- Wheel-side half of a small robot car's gearbox; 12,000 a year, indoors, silicone grease inside.
- Datum: wheel shaft axis; seam at z = 0, z toward the wheel, x toward the motor.
- Shaft: 5.4 mm, 200 rpm, up to 20 N radial at stall.
- Gears: up to z = 7.8, radius 9.4 round the shaft and 9.1 round a fixed 2 mm pin at x = 12. The pin stands on z = -8 and is up to 18.5 long.
- Other half: pegs 1.5 x 2 high at (-8.3, ±8.5); holes 1.5 x 7 deep at (23, ±5.2).
- Motor: 20 mm, flats 15 apart and parallel to the seam; front face at x = 26 with a 6 mm boss.
- Mounting: a flat plate covers z = 9.2 from x = 15.3 to 25.9, M3 holes at (20.6, ±8.75).
- Motor strap: catches at x = 30.4; window 7 wide, inside face at z = 8.7.
- Room: y within ±11.3; wheel from z = 13.9, its 8.6 mm hub from z = 10.5.

The cover has to locate shaft, pin and motor in one piece, so I mould it in ABS with 1.2 mm walls, 1.05 mm round the motor, and 0.6° of draft. Everything opens along z, including the strap's hook, so the mould needs no slides.

The shaft bore is 5.6 mm. A 0.4 mm collar lengthens it to 1.6 mm, and 20 N / (5.4 x 1.6) is only 2.3 MPa. The longest pin reaches z = 10.5, past the outer face, so its pocket runs to 10.6 inside a 4.2 mm boss.

The mounting plate lies over the two case screws. Their heads therefore sit in 1.8 mm deep counterbores, and a 13 mm screw still reaches 5.6 mm into the other half. The corners round the screws are filled to take the clamping.

The neck clears the motor by 0.1 mm, and two small ribs bear on its flat to stop rattle. The hook is 6 mm wide and 1.7 mm high, with a ramp toward the motor so that the strap rides over it.

The model, in CadQuery:

```python
"""Gear cover. The outboard half, with a collar round the shaft, the locating boss over the gear pin and the sunk screw heads."""

from math import radians, tan
import cadquery as cq

M2_HOLE = 2.2
DRAFT = 0.6
BOX_NOSE, BOX_END, BOX_H, BOX_HALF = -11, 26, 22.4, 9.2
BOX_WALL, BOX_CORNER, BOX_EDGE, BULKHEAD = 1.2, 4.5, 0.6, 1.4
FLOOR = BOX_HALF - BOX_WALL
NECK_END, NECK_WALL, NECK_PLAY = 37.3, 1.05, 0.1
NOSE_PLAY, GRIP_PITCH, GRIP_W = 0.04, 8, 1  # the motor's front boss is a close fit, and ribs in the neck grip its flats
LUG_L, LUG_W, LUG_T, LUG_HOLE = 5.2, 5, 2.4, 2.6
HOOK_X, HOOK_L, HOOK_W, HOOK_H, HOOK_LAND = 30.4, 3.6, 6, 1.7, 1.4
HOOK_SLOPE = 10  # the strap's arm, 0.18 shorter while it is spread, drops behind the hook and draws tight
COLLAR_D, COLLAR_H = 7.4, 0.4
MOUNT_X, MOUNT_PITCH, MOUNT_HOLE, MOUNT_BOSS = 20.6, 17.5, 3.1, 4.7  # TT gearmotor mounting holes
MOUNTS = [(MOUNT_X, side * MOUNT_PITCH / 2) for side in (1, -1)]
CASE_SCREWS = [(23, side * 5.2) for side in (1, -1)]
CASE_PILOT = 1.5
CASE_BOSS = 4.2
CASE_CBORE = 4
CASE_CBORE_H = 1.8
CORING = [(24, side * 8.7) for side in (1, -1)]
PEGS = [(-8.3, side * 8.5) for side in (1, -1)]
PEG_D, PEG_H, PEG_BOSS, PEG_PLAY = 1.5, 2, 3.2, 0.1
PIN_D, PIN_L, PIN_BOSS, PIN_CAP_H = 2, 18, 4.2, 2.5
PIN_POCKET = PIN_L + 0.6  # an ISO 2338 pin may be 0.5 too long
PRESS, RUN, END_PLAY, LEAD_IN = 0.03, 0.2, 0.2, 0.3
PIN_PLAY = 0.04
SHAFT_D = 5.4
MODULE = 0.5
PINION_TEETH = 16
WHEEL_TEETH = 32
PIN_X = MODULE * (PINION_TEETH + WHEEL_TEETH) / 2
MOTOR_D = 20
MOTOR_AF = 15
MOTOR_L = 25
NOSE_D = 6
THROUGH = 2 * BOX_HALF


def cones(plane, points, r1, r2, height):
    """Cones standing on the plane at the points."""
    cone = cq.Solid.makeCone(r1, r2, height)
    return plane.pushPoints(points).eachpoint(lambda loc: cone.moved(loc), True)


def cylinders(points, d, height, z=0):
    """Upright cylinders at the points, with their lower ends at z."""
    return cq.Workplane("XY", origin=(0, 0, z)).pushPoints(points).circle(d / 2).extrude(height)


def drafted_cone(points, d, height):
    """A boss that is d across at its lower end and grows upward by the draft."""
    return cones(cq.Workplane("XY"), points, d / 2, d / 2 + height * tan(radians(DRAFT)), height)


def cored_hole(points, d, depth):
    """A moulded hole that is d across at its far end and opens downward by the draft."""
    return cones(cq.Workplane("XY"), points, d / 2 + depth * tan(radians(DRAFT)), d / 2, depth)


NECK_FLAT = MOTOR_AF / 2 + NECK_PLAY + NECK_WALL


def box_outline(inset, end_inset):
    nose, end = BOX_NOSE + inset, BOX_END - end_inset
    half_h, corner = BOX_H / 2 - inset, BOX_CORNER - inset
    return (
        cq.Workplane("XY")
        .moveTo(end, -half_h)
        .lineTo(end, half_h)
        .lineTo(nose + corner, half_h)
        .tangentArcPoint((nose, half_h - corner), relative=False)
        .lineTo(nose, corner - half_h)
        .tangentArcPoint((nose + corner, -half_h), relative=False)
        .close()
    )


def neck_body(grow, start, end):
    """Half of the motor's flat-sided body, larger by grow, with drafted ends that are at start and end on the seam."""
    flat = MOTOR_AF / 2 + grow
    lean = flat * tan(radians(DRAFT))
    barrel = cq.Workplane("YZ").circle(MOTOR_D / 2 + grow).extrude(end + 1)
    return (
        cq.Workplane("XZ")
        .polyline([(start, 0), (end, 0), (end - lean, flat), (start + lean, flat)])
        .close()
        .extrude(MOTOR_D, both=True)
        .intersect(barrel)
    )


def screw_corner():
    """The filled corner round the two screws on the +y side, growing upward by the draft."""
    (x, y), (sx, sy) = MOUNTS[0], CASE_SCREWS[0]
    side, back = (BOX_H - BOX_WALL) / 2, BOX_END - BULKHEAD / 2
    front, inside = x - MOUNT_BOSS / 2, sy - CASE_BOSS / 2
    corners = [(front, side), (front, y - MOUNT_BOSS / 3), (sx - CASE_BOSS / 3, inside), (back, inside), (back, side)]
    foot = cq.Wire.makePolygon([cq.Vector(px, py, 0) for px, py in corners], close=True)
    top = foot.offset2D(FLOOR * tan(radians(DRAFT)), "intersection")[0].moved(cq.Location((0, 0, FLOOR)))
    return cq.Workplane(obj=cq.Solid.makeLoft([foot, top], True))


def housing_half():
    """What the gear case and its cover share; the seam is z = 0."""
    neck = neck_body(NECK_PLAY + NECK_WALL, BOX_END - 1, NECK_END)
    motor_room = neck_body(NECK_PLAY, BOX_END - PRESS, BOX_END + MOTOR_L)
    gear_room = box_outline(BOX_WALL, BULKHEAD).extrude(FLOOR, taper=DRAFT).faces(">Z").edges().fillet(BOX_WALL / 3)
    half = (
        box_outline(0, 0)
        .extrude(BOX_HALF, taper=DRAFT)
        .faces(">Z")
        .edges()
        .fillet(BOX_EDGE)
        .union(neck)
        .cut(motor_room)
        .cut(gear_room)
    )

    # seat of the motor's front boss
    nose_seat = (
        cq.Workplane("YZ", origin=(BOX_END, 0, 0)).circle((NOSE_D + NOSE_PLAY) / 2).extrude(2 * BULKHEAD, both=True)
    )
    half = half.cut(nose_seat)

    # crush ribs on the motor's flat
    rib_plane = cq.Workplane("YZ", origin=(NECK_END - 2 * BULKHEAD, 0, (MOTOR_AF + GRIP_W) / 2 - PRESS))
    rib_points = [(-GRIP_PITCH / 2, 0), (GRIP_PITCH / 2, 0)]
    ribs = rib_plane.pushPoints(rib_points).circle(GRIP_W / 2).extrude(-(NECK_END - BOX_END - 1.5 * BULKHEAD))
    rib_ends = cones(rib_plane, rib_points, GRIP_W / 2, GRIP_W / 2 - 2 * NECK_PLAY, BULKHEAD)
    half = half.union(ribs).union(rib_ends)

    # the corners round the four screws are filled
    corner = screw_corner()
    half = half.union(corner).union(corner.mirror("XZ"))
    half = half.union(drafted_cone(PEGS, PEG_BOSS, FLOOR))

    lug = cq.Workplane("XY").box(LUG_L + BOX_WALL / 2, LUG_W, LUG_T / 2, centered=(False, True, False))
    half = half.union(lug.translate((BOX_NOSE - LUG_L, 0, 0)))

    # the strap's hook, with its ramp toward the motor
    hook = (
        cq.Workplane("XZ", origin=(HOOK_X, 0, NECK_FLAT))
        .polyline([(0, 0), (HOOK_L, 0), (HOOK_LAND, HOOK_H), (HOOK_H * tan(radians(HOOK_SLOPE)), HOOK_H)])
        .close()
        .extrude(HOOK_W / 2, both=True)
    )
    return (
        half.union(hook)
        .cut(cylinders([(BOX_NOSE - LUG_L / 2, 0)], LUG_HOLE, THROUGH))
        .cut(cored_hole(MOUNTS, MOUNT_HOLE, FLOOR))
        .cut(cylinders(MOUNTS, MOUNT_HOLE, THROUGH))
        .cut(cored_hole(CORING, CASE_PILOT, FLOOR - 1))
        .cut(cylinders([(0, 0)], SHAFT_D + RUN, THROUGH))
    )


seat = BOX_HALF - CASE_CBORE_H
pin_cap = cylinders([(PIN_X, 0)], PIN_BOSS, PIN_CAP_H, BOX_HALF).faces(">Z").edges().fillet(LEAD_IN)
collar = cones(
    cq.Workplane("XY", origin=(0, 0, BOX_HALF)), [(0, 0)], COLLAR_D / 2, COLLAR_D / 2 - LEAD_IN, COLLAR_H
)
cover = (
    housing_half()
    .union(pin_cap)
    .union(collar)
    .cut(cylinders([(0, 0)], SHAFT_D + RUN, THROUGH))
    .cut(cylinders([(PIN_X, 0)], PIN_D + PIN_PLAY, PIN_POCKET - 2 * FLOOR, FLOOR))
    .union(cylinders(CASE_SCREWS, CASE_CBORE + 1.2, BOX_HALF - BOX_WALL / 2 - seat + 1, seat - 1))
    .cut(cylinders(CASE_SCREWS, CASE_CBORE, CASE_CBORE_H, seat))
    .cut(cored_hole(CASE_SCREWS, M2_HOLE, seat))
    .cut(cylinders(PEGS, PEG_D + PEG_PLAY, PEG_H + 2 * END_PLAY))
)

result = cover
```
